Carries a steering servo's works between two covers, each 29 x 13.2 mm. Seams: z = 0 and 13.3; x starts at mid-length.

From below, front faces at z 10.6:
- motor, x -5.8: 12 mm round, 10 over side flats, 15 long, front boss 4 x 0.6
- angle sensor, x 7: 9 mm round, 8 over end flats, 6.5 tall, 1.6 mm shaft up into the output, two 1 mm pegs, 3.5 off axis at 45 degrees

From above:
- 1.2 mm gear pin, x -0.2, collar seated at z 12.3
- 1 mm pin, x -6.7, seated at 14.45
- output hub, 3.4 mm, x 7, z 13.2 to 15.4, also pushing down

Each bears up to 30 N sideways; centres hold 0.03 mm.

Clear the motor's 2.5 mm pinion (to z 12.8), the first pin's 9.44 mm wheel (11.8 to 12.6) and the second's 10.84 mm wheel (from 13.9). Both wheels are recessed from below round their pins: the first 4.2 mm wide up to z 12.75, the second 6.6 mm wide up to z 14.6. Screws, 1.4 mm, pass at x ±12.6, y ±4.7. A 6.3 x 2.7 mm upright grommet straddles the lower seam at the output end. Damp, dusty; 300,000 yearly.

Parts enter from both ends, so I make an open tube with a 1 mm plate across it at z 10.6. Injection-moulded ABS holds the centres: it shrinks little and hardly swells in damp.

The second pin stands 0.9 mm from the motor's axis, right above the pinion. A 6.2 mm hood therefore covers the pinion and carries the pin. A 5.3 mm tower holds the output hub, and its floor takes the downward push. Both are cut back to clear the 9.44 mm wheel.

The pin seats are 0.01 mm under size and open right through. The motor's boss sits in a 4.01 mm hole, and ribs grip its flats by 0.04 mm a side against turning.

The sensor's pegs enter tight slots, and two hooks catch it with 0.3 mm barbs. Bending 1.1 mm arms that far over 6.65 mm strains them 1.5 × 1.1 × 0.3/6.65² = 1.1%, which ABS stands. Windows through the plate let the mould form the barbs. Six crush ribs on the upper lip centre the top cover.

The model, in build123d:

```python
"""Middle case. The lower seam lies at z = 6.8 here, so heights are 6.8 mm more than in the brief."""

from collections import namedtuple
from math import acos, cos, radians, tan
from build123d import *

Pin = namedtuple("Pin", "d length seat collar_d collar")
Teeth = namedtuple("Teeth", "module count angle shift tip foot thinning")
LENGTH, WIDTH, CORNER = 29.0, 13.2, 1.0
WALL = 1.2
DRAFT = 0.6
EDGE = 0.2
Z_LOW_SEAM = 6.8
Z_SEAM = 20.1
SWELL = 0.1  # the middle case stands proud at the lower seam, where its draft starts
LIP, LIP_HEIGHT, LIP_PLAY = 0.5, 0.5, 0.08  # locating lips at both seams, with their play a side
LIP_RIB_D, LIP_RIB_X = 0.6, 10.0  # crush ribs on the upper lip
LEAD_IN = 0.3
SCREW_X, SCREW_Y = 12.6, 4.7
SCREW_CLEAR, CLEAR_BOSS = 1.8, 1.8  # a through hole and its boss's radius
MESHES = ((0.2, 10, 46), (0.25, 10, 42), (0.35, 8, 29), (0.45, 9, 22))
X_OUTPUT, X_MIDDLE, X_MOTOR, X_OUTER = 7.0, -0.2, -5.8, -6.7
CENTRES = (X_MIDDLE - X_MOTOR, X_MIDDLE - X_OUTER, X_MIDDLE - X_OUTER, X_OUTPUT - X_MIDDLE)
FORMS = ((20, 0.2, 2.5, 9.44), (25, 0.3, 3.12, 10.84), (28, 0.55, 3.74, 10.6), (25, 0.27, 5.16, 10.94))
FEET = ((1.82, 8.76), (2.24, 9.96), (2.48, 9.36), (3.68, 9.32))  # diameters at which the flanks of pinion and wheel run into their full round roots
THINNING = ((0.015, 0.035), (0.015, 0.035), (0.01, 0.03), (0.01, 0.01))  # backlash off pinion and wheel, dry as moulded, with room for the nylon to swell
TIP_ROOM = 0.2
HUB_PLAY = 0.04
SEAT_PLAY, FREE_PLAY = 0.01, 0.1  # on the diameter: a pin's upper end or the motor's boss in its seat; what doesn't locate
CRUSH, FINE_CRUSH = 0.04, 0.02  # a side, where a rib or slot grips without play
Z_PLATE, PLATE = 17.4, 1.0
MIDDLE_PIN = Pin(d=1.2, length=13.2, seat=1.6, collar_d=2.2, collar=0.4)
OUTER_PIN = Pin(d=1.0, length=7.0, seat=1.4, collar_d=1.8, collar=0.3)
PIN_GRIP, PIN_CHAMFER, PIN_BOSS_D = 0.01, 0.1, 3.4  # the pins are knurled over the depth of their seats
Z_MIDDLE_SEAT, Z_HOOD = 19.1, 21.25
HOOD_D, CHAMBER_D, Z_CHAMBER = 6.2, 3.4, 19.8
Z_TOWER, TOWER_D, LOWER_JOURNAL, RIB, RIB_HEIGHT = 22.2, 5.3, 2.2, 1.2, 1.4
MOTOR_RIBS, MOTOR_RIB, MOTOR_RIB_DEPTH = (-2.2, 2.2), 1.3, 7.0
HOOK_WIDTH, HOOK_ROOT, HOOK_TIP, HOOK_BARB, HOOK_NOSE, HOOK_WINDOW = 2.4, 1.2, 1.05, 0.3, 1.1, 1.0
HUB_D = 3.4
MOTOR_D = 12.0
MOTOR_FLATS = 10.0
MOTOR_BOSS_D = 4.0
HOLD_ROOM = 0.15
POT_WIDTH = 8.0
POT_HEIGHT = 6.5
POT_CLEAR_D = 1.8
PEG_D, PEG_R, PEG_ANGLE, PEG_SLOT = 1.0, 3.5, 45, 1.4
Z_CATCH = Z_PLATE - POT_HEIGHT - HOLD_ROOM
NECK = (6.3, 2.7)
UP = (Align.CENTER, Align.CENTER, Align.MIN)
SLOPE = tan(radians(DRAFT))


def level(z):
    return Plane.XY.offset(z)


def at_height(shapes, z):
    """Those edges that lie flat at z."""
    return shapes.filter_by(lambda edge: max(abs(edge.position_at(t).Z - z) for t in (0, 0.3, 1)) < 1e-4)


def involute(angle):
    return tan(angle) - angle


def pinion_of(mesh):
    (module, count, _), (angle, shift, tip_d, _) = MESHES[mesh], FORMS[mesh]
    return Teeth(module, count, radians(angle), shift, tip_d / 2, FEET[mesh][0] / 2, THINNING[mesh][0])


def wheel_of(mesh):
    pinion, count, tip_d = pinion_of(mesh), MESHES[mesh][2], FORMS[mesh][3]
    module, angle, both = pinion.module, pinion.angle, pinion.count + count
    working = acos(module * both / 2 * cos(angle) / CENTRES[mesh])
    shifts = (involute(working) - involute(angle)) * both / (2 * tan(angle))
    return pinion._replace(count=count, shift=shifts - pinion.shift, tip=tip_d / 2, foot=FEET[mesh][1] / 2, thinning=THINNING[mesh][1])


def flatted(diameter, flats):
    """A circle with two flats, which face +y and -y."""
    with BuildSketch() as outline:
        Circle(diameter / 2)
        Rectangle(2 * diameter, flats, mode=Mode.INTERSECT)
    return outline.sketch


def case_outline(inset=0.0):
    with BuildSketch() as outline:
        RectangleRounded(LENGTH - 2 * inset, WIDTH - 2 * inset, max(CORNER - inset, 0.5))
    return outline.sketch


def room(mouth, floor, inset=WALL, boss_radius=CLEAR_BOSS):
    """The drafted inside of the case between its four screw bosses, from its open end to its floor."""
    with BuildPart() as inside:
        for z, thicker in ((mouth, 0), (floor, SLOPE * abs(floor - mouth))):
            boss = boss_radius + thicker
            with BuildSketch(level(z)):
                Rectangle(LENGTH - 2 * (inset + thicker), WIDTH - 2 * (inset + thicker))
                with GridLocations(2 * (SCREW_X + boss_radius), 2 * (SCREW_Y + boss_radius), 2, 2):
                    RectangleRounded(2 * (boss_radius + boss), 2 * (boss_radius + boss), boss, mode=Mode.SUBTRACT)
        loft(ruled=True)
        upright = inside.edges() - at_height(inside.edges(), mouth) - at_height(inside.edges(), floor)
        fillet(upright.filter_by(lambda edge: abs(edge.center().X) > SCREW_X + EDGE or abs(edge.center().Y) > SCREW_Y + EDGE), 2 * EDGE)
        fillet(at_height(inside.edges(), floor), LEAD_IN)
    return inside.part


def screw_places(z):
    return [(x, y, z) for x in (-SCREW_X, SCREW_X) for y in (-SCREW_Y, SCREW_Y)]


def socket(diameter, depth, draft=0.0, flare=LEAD_IN / 2):
    """A hole along +z from z = 0, with a lead-in at its mouth."""
    with BuildPart() as tool:
        with BuildSketch(Plane.XZ):
            Polygon((0, 0), (diameter / 2 + flare, 0), (diameter / 2, LEAD_IN), (diameter / 2 - tan(radians(draft)) * depth, depth), (0, depth), align=None)
        revolve(axis=Axis.Z)
    return tool.part


def lead_notch():
    # The seat of the grommet's neck, half in the middle case and half in the bottom cover
    with BuildPart() as tool:
        with BuildSketch(Plane.YZ.offset(LENGTH / 2 - WALL - LEAD_IN)):
            with Locations((0, Z_LOW_SEAM)):
                SlotOverall(*NECK, rotation=90)
        extrude(amount=2 * WALL)
    return tool.part


def hook_window():
    """The opening above a hook's barb, through which the mould forms it; about the potentiometer's axis."""
    with BuildPart() as tool:
        with BuildSketch(level(Z_CATCH)):
            with Locations((POT_WIDTH / 2, 0)):
                Rectangle(HOOK_WINDOW, HOOK_WIDTH, align=(Align.MAX, Align.CENTER))
        extrude(amount=Z_PLATE + PLATE - Z_CATCH, taper=-DRAFT)
    return tool.part


def hook():
    """A snap hook that holds the potentiometer under the plate; about the potentiometer's axis."""
    face, catch = POT_WIDTH / 2, Z_CATCH
    with BuildPart() as arm:
        with BuildSketch(Plane.XZ):
            Polygon((face, Z_PLATE), (face, catch), (face - HOOK_BARB, catch), (face - HOOK_BARB, catch - LEAD_IN), (face + EDGE, catch - HOOK_NOSE),
                    (face + HOOK_TIP, catch - HOOK_NOSE), (face + HOOK_ROOT, Z_PLATE), align=None)
        extrude(amount=HOOK_WIDTH, both=True)
        with BuildSketch(level(Z_PLATE)):
            Rectangle(LENGTH, HOOK_WIDTH)
        extrude(amount=catch - HOOK_NOSE - Z_PLATE, taper=DRAFT, mode=Mode.INTERSECT)
    return arm.part


plate_top, rim = Z_PLATE + PLATE, Z_SEAM + LIP_HEIGHT
with BuildPart() as ribs:
    with BuildSketch(level(Z_PLATE)):
        with Locations(*((X_MOTOR + x, 0) for x in MOTOR_RIBS)):
            Rectangle(MOTOR_RIB, WIDTH - WALL)
        with Locations((X_MOTOR, 0)):
            Rectangle(LENGTH / 2 + X_MOTOR - WALL / 2, MOTOR_RIB, align=(Align.MAX, Align.CENTER))
    extrude(amount=-MOTOR_RIB_DEPTH, taper=DRAFT)
    sections = ((0, 0), (MOTOR_RIB_DEPTH - WALL, 2 * SLOPE * MOTOR_RIB_DEPTH), (MOTOR_RIB_DEPTH, 3 * LEAD_IN))
    loft([Pos(X_MOTOR, 0, Z_PLATE - down) * flatted(MOTOR_D + FREE_PLAY + wider, MOTOR_FLATS - 2 * CRUSH + wider) for down, wider in sections], ruled=True, mode=Mode.SUBTRACT)

# The hood over the pinion and the tower under the output, both cut away for the first wheel
with BuildPart() as pillars:
    for x, d, top in ((X_OUTER, HOOD_D, Z_HOOD), (X_OUTPUT, TOWER_D, Z_TOWER)):
        with Locations((x, 0, plate_top)):
            Cone(d / 2, d / 2 - SLOPE * (top - plate_top), top - plate_top, align=UP)
    clear = wheel_of(0).tip + TIP_ROOM
    with Locations((X_MIDDLE, 0, plate_top)):
        Cone(clear, clear + SLOPE * (Z_TOWER - plate_top), Z_TOWER - plate_top, align=UP, mode=Mode.SUBTRACT)

with BuildPart() as lip_rib:
    Cylinder(LIP_RIB_D / 2, LIP_HEIGHT - EDGE / 2, align=UP)
    chamfer(at_height(lip_rib.edges(), LIP_HEIGHT - EDGE / 2), 0.75 * EDGE)

with BuildPart() as case:
    extrude(level(Z_LOW_SEAM) * case_outline(-SWELL), amount=Z_SEAM - Z_LOW_SEAM, taper=DRAFT)
    extrude(level(Z_SEAM) * case_outline(WALL - LIP), amount=LIP_HEIGHT)
    chamfer(at_height(case.edges(), rim), EDGE / 2)
    add(room(rim, plate_top), mode=Mode.SUBTRACT)
    add(room(Z_LOW_SEAM, Z_PLATE, WALL - SWELL), mode=Mode.SUBTRACT)
    extrude(level(Z_LOW_SEAM) * case_outline(WALL - LIP - LIP_PLAY), amount=LIP_HEIGHT, mode=Mode.SUBTRACT)
    add(lead_notch(), mode=Mode.SUBTRACT)
    with Locations(*screw_places(Z_LOW_SEAM + LIP_HEIGHT)):
        add(socket(SCREW_CLEAR, rim - Z_LOW_SEAM, DRAFT), mode=Mode.SUBTRACT)

    # The upper lip is relieved under the second wheel's teeth
    with Locations((X_OUTER, 0, rim - TIP_ROOM)):
        Cylinder(wheel_of(1).tip + TIP_ROOM, TIP_ROOM, align=UP, mode=Mode.SUBTRACT)

    # Six crush ribs on the upper lip centre the top cover, and with it the upper ends of all three axes
    inset = WALL - LIP - LIP_PLAY - FINE_CRUSH + LIP_RIB_D / 2
    with Locations((0, 0, Z_SEAM)):
        with GridLocations(2 * LIP_RIB_X, WIDTH - 2 * inset, 2, 2):
            add(lip_rib.part)
        with GridLocations(LENGTH - 2 * inset, 0, 2, 1):
            add(lip_rib.part)

    # Motor pocket, the close seat of the motor's boss, and the pinion's chamber
    add(ribs.part)
    add(pillars.part)
    with Locations((X_MOTOR, 0, Z_PLATE)):
        add(socket(MOTOR_BOSS_D + SEAT_PLAY, PLATE), mode=Mode.SUBTRACT)
        Cylinder(CHAMBER_D / 2, Z_CHAMBER - Z_PLATE, align=UP, mode=Mode.SUBTRACT)

    # Seats of the gear pins, open right through; each pin is pressed home to its collar
    with Locations((X_MIDDLE, 0, plate_top)):
        Cylinder(PIN_BOSS_D / 2, Z_MIDDLE_SEAT - plate_top, align=UP)
    for x, pin, top, bottom in ((X_MIDDLE, MIDDLE_PIN, Z_MIDDLE_SEAT, Z_PLATE), (X_OUTER, OUTER_PIN, Z_HOOD, Z_CHAMBER)):
        with Locations(Location((x, 0, top), (180, 0, 0))):
            add(socket(pin.d - PIN_GRIP, top - bottom, flare=PIN_CHAMFER), mode=Mode.SUBTRACT)

    # The ribbed tower is the output's lower bearing, and its floor takes the push on the horn; the sensor's shaft passes clear
    with Locations((X_OUTPUT, 0, plate_top)):
        Box(RIB, WIDTH - WALL, RIB_HEIGHT, align=UP)
    with Locations(Location((X_OUTPUT, 0, Z_TOWER), (180, 0, 0))):
        add(socket(HUB_D + HUB_PLAY, LOWER_JOURNAL), mode=Mode.SUBTRACT)
    with Locations((X_OUTPUT, 0, Z_PLATE)):
        add(socket(POT_CLEAR_D + FREE_PLAY, Z_TOWER - Z_PLATE, DRAFT), mode=Mode.SUBTRACT)

    # Seat of the potentiometer: two slots that grip its pegs, and two hooks
    with BuildSketch(level(Z_PLATE)):
        with Locations((X_OUTPUT, 0)):
            with PolarLocations(PEG_R, 2, PEG_ANGLE):
                SlotOverall(PEG_SLOT, PEG_D - 2 * CRUSH)
    extrude(amount=PLATE, mode=Mode.SUBTRACT)
    with Locations((X_OUTPUT, 0, 0)):
        with PolarLocations(0, 2):
            add(hook())
            add(hook_window(), mode=Mode.SUBTRACT)

result = case.part
```
